- Purpose: to keep the leads of a drone's folding arm from chafing on metal where they enter the arm.
- The arm's end is an aluminium socket. From its end face (datum) a 22 mm bore runs 15 mm deep, then steps up to the arm tube, whose bore is 28.4 mm.
- Inside the tube, 3 mm cross pins have their axis 20 mm from the datum. They stick in from both sides and leave 20 mm clear between them. They are fitted last.
- Two 3.5 mm leads and one of 2.2 mm slide over the entry as the arm folds by 90 degrees.
- During assembly a plug of 15.5 x 8.2 mm must pass.
- Nothing may stand out of the end face, which closes on another part.
- 800 needed yearly.

The leads slide at every fold, so the liner is acetal, which is smooth and needs no grease. It is round throughout and comes off the lathe complete, in one chucking.

The plug's diagonal is 17.5 mm. A wall of 1.5 mm in the 22 mm bore leaves 18.9 mm, so the plug passes. At the entry the bore opens in a round of 1.4 mm radius, over all but 0.1 mm of the wall, because the folded leads turn by 90 degrees. A flare of 35 degrees would bend them over a sharp lip.

The round alone doesn't keep the leads off metal. The socket's aluminium edge stands 0.3 mm proud of the mouth, and past 60 degrees the leads rub on it. So the socket's designer is asked to set the end face back by 1 mm where the leads cross it: on the pivot's side of the bore, 16 mm wide and out to the face's edge. The folded leads then pass 0.7 mm clear of the aluminium. The part that closes on the face is open there for the leads, so no bearing face is lost. Without the set-back the liner misses its purpose. The mouth stays 0.3 mm inside the end face, clear of the part that closes on it.

A flange holds the liner without glue. It is 27.8 mm across and 3.3 mm thick and sits in the tube against the step of the bore. The first cross pins then stand 0.2 mm behind it, so the liner can leave in neither direction.

The part in CadQuery (millimetres):

```python
"""Wire liner."""

import cadquery as cq

TUBE_SEAT = 15
TUBE_D = 30
ARM_WALL = 0.8
CROSS_PINS = [(20, 0), (41, 0), (31, -8)]   # on both flanks
CROSS_PIN_D = 3

WIRE_BORE = 22
LINER_R, LINER_END = WIRE_BORE / 2 - 0.05, CROSS_PINS[0][0] - CROSS_PIN_D / 2 - 0.2
LINER_SECTION = [(LINER_R - 1.5, 0.3), (LINER_R, 0.3), (LINER_R, TUBE_SEAT), (TUBE_D / 2 - ARM_WALL - 0.3, TUBE_SEAT), (TUBE_D / 2 - ARM_WALL - 0.3, LINER_END),
                 (LINER_R - 1.5, LINER_END)]

liner = cq.Workplane("XZ").polyline(LINER_SECTION).close().revolve(360, (0, 0, 0), (0, 1, 0))
# The leads bend over the round at the mouth
liner = liner.faces("<Z").edges(cq.selectors.RadiusNthSelector(0)).fillet(1.4)

result = liner
```
